An operator's tablet rests on a sloping tray on top of a robot stand. You are designing the post between the two.

Datum is the centre of the top face of an 80 × 80 mm steel foot plate, to which the post is welded upright. A 12 mm hole goes through the plate at the datum. On top it is welded to the underside of a flat steel rib, 280 × 100 mm. That underside crosses the post's axis 148 mm above the datum and slopes at 31° to the horizontal, down toward the operator.

Tray, rib and tablet together weigh about 5 kg. The worst load is a hand leaning on the tray's side edge: 200 N down, 210 mm from the post's axis. People brush past it, so no sharp edges. It stands indoors. 1,000 a year.

A leaning hand bends the post with 200 × 0.21 = 42 N m, and it can come from either side. A round tube is equally strong in every direction and has no corners to catch a sleeve.

I take S235 tube, 30 mm across with a 2 mm wall. Its section modulus is about 1,155 mm³, so the hand causes 42,000 / 1,155 = 36 MPa, far below the steel's 235 MPa yield.

The lower end is sawn square for the foot plate. The upper end is mitred at 31°, with its centre 148 mm up, so that the rib lies on the full rim and the cut itself sets the tray's slope. No bracket or wedge is needed. The cut runs from about 139 to 157 mm in height. Both ends get a weld all round, and the post is powder coated with its neighbours afterwards. The hole in the foot plate lets hot air out of the tube during both.

CAD program (CadQuery, mm):

```python
"""Tray post."""

import cadquery as cq

TRAY_TILT = 31
POST_D = 30
POST_H = 148

tube = cq.Workplane("XY").circle(POST_D / 2).circle((POST_D - 4) / 2).extrude(POST_H + POST_D)

above_tray = (
    cq.Workplane("XY")
    .box(4 * POST_D, 4 * POST_D, 2 * POST_D, centered=(True, True, False))
    .rotate((0, 0, 0), (0, 1, 0), TRAY_TILT)
    .translate((0, 0, POST_H))
)

result = tube.cut(above_tray)
```
